The fixed half of a clamp for a glass vessel's flange. Datum: vessel axis and the part's underside; angles run anticlockwise from above.

- Pole: 26 mm, at 106.2 mm and 204°. It carries the part, which swings 18° between stops on a 5 mm pin. The pin stands 4.5 mm out of the pole, 3.5 mm up, pointing to between 327° and 309°. A 33 mm collar on the pole bears the part from below.
- Flange: 138 mm across, within 24.6 mm of height.
- Sprung pad at 204°: 24.4 mm high, 40° long. Its springs and guide need 16 mm diameter and end at radius 88.5 mm, pushing 380 N. A 4 mm pin at radius 73.1 mm keeps the pad.
- Hinge pin: 8 mm, at 86 mm and 284°. The moving half fills the hinge below 14.7 mm and meets this one at 116°. A 5 mm pin in this one, 10 mm from the hinge pin toward 230°, stops its opening.
- Latch bolt: eye 12 x 6 mm, 20.5 mm up, 77.3 mm from the axis, pulling 200 N. It turns on a 5 mm pin, 11 mm back from where the halves meet.
- Accessory rod: 10 mm with an M6 end, from above.
- Red plate: 3 mm, under the ring, carries pad and vessel. Four M4 screws hold it from below, at 77.3 mm and 126°, 165°, 235° and 262°.
- Vessel: 50 N. Must lock on the pole.
- 200 a year.

The vessel's 50 N at 106 mm makes 5.3 N m on the pole. I keep the boss 30 mm tall, so that the bore takes it as a couple of about 265 N over 20 mm.

At this volume I mill the part from aluminium plate. The underside comes first, with the bores for pole and hinge in the same set-up, so that they stay parallel. Then it is turned over for the top and the bolt's slot. The holes for the lock screw and the latch bolt's pin come last, from the side, in a clamping each. An end mill starts the lock screw's hole, as the wall slants there.

The flange's room is 141 mm across, under a 5.4 mm lip. Behind the pad a pocket holds the springs. Between it and the pole's bore 4.6 mm of metal remain at the thinnest place. The ring carries the 380 N round to hinge and latch.

The hinge's knuckle fills only the upper 15 mm. A notch 7 mm deep in the underside gives the swing its two stops. An M6 set screw locks the part on the pole, and a 10 mm bore 12.5 mm deep takes the rod's bending off its thread.

CAD program (CadQuery, mm):

```python
"""Clamp body."""

import math
import cadquery as cq

VESSEL = (5, 0)  # VESSEL, POLE and ROD are places in the whole apparatus; the part itself is drawn from the brief's datum
POLE = (-74, -71)
POLE_D = 26
EYE_D = 12
CLAMP_H, CLAMP_AIM, CLAMP_R, BOSS_D, CLAMP_SWING = 30, 24, 84, 33, (0, 18)
SWING_PIN, SWING_PIN_AT, SWING_NOTCH = (5, 30, 17.5), (-33, 3.5), (20, 7)  # size, length and reach; bearing and height; the notch's reach and depth
CLAMP_REACH = math.dist(POLE, VESSEL)
FLANGE_ROOM = 141
FLANGE_H = 24.6
CLAMP_LIP = 124
HINGE = (86, -76)
KNUCKLE_R = 15
KNUCKLE_Z = 15
SPLIT = 116
VEE_RS = (62, 73.5)
VEE_BACK = (79, 82.5)
VEE_SPAN = 20
VEE_CORNER = 3
BODY_VEE = 204
VEE_SHIFT = 2.5
VEE_PLAY = 1.5
VEE_FLAT = 81.5
VEE_SLOT = (76, 7, 5, 3)
VEE_SQUEEZE = 1.9
DISCS = 8
DISC_FITTED = 0.98
DISC_WASHER_T = 1.6
GUIDE_HEAD_T = 2
DISC_ROOM_W = 23
DRAW_R, DRAW_Z, DRAW_PIVOT = 77.3, 20.5, -11  # where the draw bolt's line passes the vessel's axis, square to the split, and its pin along that line
DRAW_SEAT = 23
DRAW_BACK = 8
EYE_SLOT_W = 8
BODY_SCREWS = [(77.3, bearing) for bearing in (126, 165, 235, 262)]
JAW_STOP = (10, 230)
STOP_PIN_D = 5
ROD_SPIGOT = 12
LOCK_Z = 15
ROD = (-61, -31)
ROD_D = 10
COARSE = {3: 0.5, 4: 0.7, 5: 0.8, 6: 1, 10: 1.5}
PRESS = {2: 1.98, 2.5: 2.48, 3: 2.98, 4: 3.97, 5: 4.97, 5.5: 5.48, 8: 7.97}  # reamed holes for m6 pins
UP, DOWN = cq.Vector(0, 0, 1), cq.Vector(0, 0, -1)


def polar(r, bearing, z=0):
    return cq.Vector(r * math.cos(math.radians(bearing)), r * math.sin(math.radians(bearing)), z)


CLAMP_POLE = polar(-CLAMP_REACH, CLAMP_AIM)


def hole(part, d, depth, *places, into=UP, point=False):
    for place in places:
        part = part.cut(cq.Solid.makeCylinder(d / 2, depth, place, into))
        if point:
            part = part.cut(cq.Solid.makeCone(d / 2, 0, 0.3 * d, place + into * depth, into))
    return part


def tapped(part, m, depth, *places, into=UP):
    """A blind thread, drilled three pitches deeper."""
    pitch = COARSE[m]
    part = hole(part, m, depth, *places, into=into)
    return hole(part, m - pitch, depth + 3 * pitch, *places, into=into, point=True)


AT_HINGE = polar(*HINGE)
AT_DRAW = cq.Plane(
    origin=polar(DRAW_R, SPLIT, DRAW_Z) + polar(DRAW_PIVOT, SPLIT - 90),
    xDir=polar(1, SPLIT - 90),
    normal=(0, 0, 1),
)  # in the clamp, with +x along the bolt
AT_JAW_STOP = AT_HINGE + polar(*JAW_STOP)
CLAMP_ROD = cq.Vector(*ROD) - cq.Vector(*POLE) + CLAMP_POLE
AT_LOCK = CLAMP_POLE + cq.Vector(0, 0, LOCK_Z)
VEE_STOP = polar(VEE_SLOT[0] + VEE_SLOT[1] / 2 - 2 - VEE_SHIFT - VEE_SQUEEZE, BODY_VEE)
STACK_L = DISC_WASHER_T + DISCS * DISC_FITTED


def clamp_ring(height):
    """The body's sector of the ring, with the arm that wraps the pole's boss."""
    first, last = SPLIT + 0.3, 360 + HINGE[1] - 0.3
    aim = CLAMP_AIM + 180
    lean = math.degrees(math.acos((CLAMP_R - BOSS_D / 2) / CLAMP_REACH))
    start = polar(CLAMP_R, first)
    boss = CLAMP_POLE + polar(BOSS_D / 2, aim - lean)
    back = polar(CLAMP_R, aim + lean)
    return (
        cq.Workplane("XY")
        .moveTo(0, 0)
        .lineTo(start.x, start.y)
        .threePointArc(polar(CLAMP_R, (first + aim - lean) / 2), polar(CLAMP_R, aim - lean))
        .lineTo(boss.x, boss.y)
        .threePointArc(CLAMP_POLE + polar(BOSS_D / 2, aim), CLAMP_POLE + polar(BOSS_D / 2, aim + lean))
        .lineTo(back.x, back.y)
        .threePointArc(polar(CLAMP_R, (aim + lean + last) / 2), polar(CLAMP_R, last))
        .close()
        .extrude(height)
    )


def in_knuckle_corner(edge):
    """Whether an upright edge is where the knuckle meets the ring."""
    c = edge.Center()
    return math.hypot(c.x - AT_HINGE.x, c.y - AT_HINGE.y) < KNUCKLE_R + 1 and math.hypot(c.x, c.y) < CLAMP_R + 1


def knuckled(height):
    """The ring with the hinge's knuckle joined to it."""
    knuckle = cq.Workplane("XY").center(AT_HINGE.x, AT_HINGE.y).circle(KNUCKLE_R).extrude(height)
    return clamp_ring(height).union(knuckle).edges("|Z").filter(in_knuckle_corner).fillet(3.5)


def vee_outline():
    """A pad in plan, about the centre of its own arc."""
    lips, (ends, middle) = VEE_RS[0], VEE_BACK
    front, back = polar(lips, VEE_SPAN), polar(ends, -VEE_SPAN)
    outline = (
        cq.Workplane("XY")
        .moveTo(front.x, front.y)
        .threePointArc((lips, 0), polar(lips, -VEE_SPAN))
        .lineTo(back.x, back.y)
        .threePointArc((middle, 0), polar(ends, VEE_SPAN))
        .close()
        .val()
    )
    return outline.fillet2D(VEE_CORNER, sorted(outline.Vertices(), key=lambda v: v.X)[-2:])


def vee_pocket():
    return (
        cq.Workplane("XY")
        .add(vee_outline())
        .toPending()
        .offset2D(VEE_PLAY)
        .extrude(FLANGE_H)
        .translate((-VEE_SHIFT, 0, 0))
        .rotate((0, 0, 0), (0, 0, 1), BODY_VEE)
    )


def disc_room():
    """Behind the sprung pad; the springs' guide stands on its end wall"""
    end = VEE_FLAT + STACK_L + GUIDE_HEAD_T - VEE_SHIFT - VEE_SQUEEZE
    return (
        cq.Workplane("XY")
        .center(end - 20 / 2, 0)
        .rect(20, DISC_ROOM_W)
        .extrude(FLANGE_H)
        .edges("|Z")
        .fillet(3.5)
        .rotate((0, 0, 0), (0, 0, 1), BODY_VEE)
    )


def swing_notch():
    """In the body's underside; its sides meet the pole's pin, and keep a full vessel well inside the apparatus's feet"""
    first, last = (SWING_PIN_AT[0] - swing for swing in CLAMP_SWING[::-1])
    reach, half = SWING_NOTCH[0], SWING_PIN[0] / 2
    return (
        cq.Workplane("XY")
        .polyline([
            polar(half, first - 90),
            polar(half, first - 90) + polar(reach, first),
            polar(half, last + 90) + polar(reach, last),
            polar(half, last + 90),
        ])
        .close()
        .extrude(SWING_NOTCH[1])
        .edges("|Z")
        .edges(">X or <Y")
        .fillet(2.5)
        .translate(CLAMP_POLE)
    )


def eye_slot():
    """In the body's end, for the draw bolt's eye; the bolt swings up and back onto its rim"""
    return (
        cq.Workplane(AT_DRAW)
        .workplane(offset=-EYE_D / 2 - 0.5)
        .center(DRAW_SEAT / 2 - DRAW_BACK, 0)
        .rect(DRAW_SEAT, EYE_SLOT_W)
        .extrude(CLAMP_H)
        .edges("|Z")
        .fillet(2.5)
    )


body = hole(clamp_ring(KNUCKLE_Z), 2 * (KNUCKLE_R + 2.5), KNUCKLE_Z, AT_HINGE)
body = body.union(knuckled(CLAMP_H - KNUCKLE_Z).translate((0, 0, KNUCKLE_Z)))

# the room for the flanges, the pad's pocket, and the red plate's threads
body = hole(body, CLAMP_LIP, CLAMP_H, cq.Vector(0, 0, 0))
body = hole(body, FLANGE_ROOM, FLANGE_H, cq.Vector(0, 0, 0))
body = body.cut(vee_pocket())
body = tapped(body, 4, 8, *[polar(*at) for at in BODY_SCREWS])

body = body.cut(disc_room())
body = hole(body, PRESS[4], CLAMP_H, VEE_STOP)
body = body.cut(swing_notch())
body = hole(body, POLE_D + 0.1, CLAMP_H, CLAMP_POLE)
body = hole(body, PRESS[8], CLAMP_H, AT_HINGE)
body = hole(body, PRESS[STOP_PIN_D], 10.5, AT_JAW_STOP + cq.Vector(0, 0, KNUCKLE_Z), point=True)
body = hole(body, ROD_D, ROD_SPIGOT + 0.5, CLAMP_ROD + cq.Vector(0, 0, CLAMP_H), into=DOWN)  # takes the rod's bending
body = tapped(body, 6, ROD_SPIGOT + 10.5, CLAMP_ROD + cq.Vector(0, 0, CLAMP_H), into=DOWN)
body = hole(body, 6, 25, AT_LOCK + cq.Vector(0, 25, 0), into=cq.Vector(0, -1, 0))  # the screw that locks the clamp on the pole
body = hole(body, 6.5, 35, AT_LOCK + cq.Vector(0, 60, 0), into=cq.Vector(0, -1, 0))
body = body.cut(eye_slot())
body = hole(body, PRESS[5], 16, AT_DRAW.origin + polar(7, SPLIT), into=polar(-1, SPLIT), point=True)

result = body
```
